One of the two halves of a folding table's top, 1,500 a year. Measure from the middle of the edge where the halves meet.

- Load: the top is proof-loaded with 500 N near its middle, which may all fall on this half. The halves are also pressed together with 394 N.
- Two battens, 18 mm wide and 36 mm deep, carry it from below, centred 222 mm to each side. They run from 237 mm beneath the other half, across the meeting edge, to 245 mm beneath this one, and can be drilled and slotted as needed. Each pulls with 197 N towards the meeting edge.
- It also rests on two more battens, 159.75 mm to each side, without being fixed to them.
- A knob beneath the other half, which is the same size as this one, reaches 247 mm to one side when pushed in, and must then be covered.
- Space for the whole table: 550 x 550 mm.
- Rooms range from 35 to 70% humidity. Owners sand out glass rings. Mass matters, as the table is carried.

Glass rings call for a solid top that can be sanded and oiled again, so I glue it up from sheesham boards. At 500 x 250 mm it covers the battens, and the other half, just as wide, covers the knob.

Twelve millimetres is enough and keeps it light. The whole 500 N between the inner battens gives 500 x 320 / 4 = 40 Nm, or 6.7 MPa over the full width; if only a third of the width works, it is 20 MPa.

The grain runs along the meeting edge, so the panel swells away from it. An 8 mm dowel hole over each carrying batten, 15 mm from that edge, fixes it there and takes the 197 N. Four 2.8 mm pilots beyond each dowel hole are for screws that can slide in the battens. The holes are 9 and 9.5 mm deep and don't show on top, but that gives the dowel only about one diameter of hold.

The router cuts two V-grooves, 3 mm wide, and rounds the outer corners to 5 mm.

The part in CadQuery (millimetres):

```python
"""Front panel."""

import cadquery as cq

THICK = 18
TOP = 500
PANEL_W, PANEL_T, PANEL_EASE, CORNER_R = TOP / 2, 12, 1.5, 5
GROOVE_W, GROOVE_YS = 3, [PANEL_W / 3, 2 * PANEL_W / 3]
DOWEL_D = 8
DOWEL_Y = 15
DOWEL_IN_PANEL = 9
SCREW_PILOT, SCREW_PILOT_DEPTH = 2.8, 9.5
SCREW_YS = [35 + i * 55 for i in range(4)]          # from the seam
HANDLE_L = 300
PLAY = 0.75                         # on each side of an inner batten
SHIM_T = 0.5
WIDE_WASHER_T = 1.5
WASHER_T = 1.6
SPACER_T = 3.5
SPACER_PLAY = 0.4
INNER_BATTEN_X = HANDLE_L / 2 + PLAY + THICK / 2
INNER_LEG_X = INNER_BATTEN_X + THICK + PLAY + SHIM_T
OUTER_LEG_X = INNER_LEG_X + THICK + WASHER_T
ROD_END = OUTER_LEG_X + THICK / 2
SHOULDER_X = ROD_END + SPACER_T + SPACER_PLAY
OUTER_BATTEN_X = SHOULDER_X + WIDE_WASHER_T + THICK / 2
batten_x = OUTER_BATTEN_X

board = (
    cq.Workplane("XY")
    .center(0, PANEL_W / 2)
    .rect(TOP, PANEL_W)
    .extrude(PANEL_T)
    .edges("|Z and >Y")
    .fillet(CORNER_R)
    .faces("|Z")
    .edges()
    .fillet(PANEL_EASE)
)

grooves = (
    cq.Workplane("YZ")
    .pushPoints([(y, PANEL_T) for y in GROOVE_YS])
    .polygon(4, GROOVE_W)
    .extrude(TOP / 2, both=True)
)

dowel_holes = (
    cq.Workplane("XY")
    .pushPoints([(x, DOWEL_Y) for x in (-batten_x, batten_x)])
    .circle(DOWEL_D / 2)
    .extrude(DOWEL_IN_PANEL)
)

screw_holes = (
    cq.Workplane("XY")
    .pushPoints([(x, y) for x in (-batten_x, batten_x) for y in SCREW_YS])
    .circle(SCREW_PILOT / 2)
    .extrude(SCREW_PILOT_DEPTH)
)

result = board.cut(grooves).cut(dowel_holes).cut(screw_holes)
```
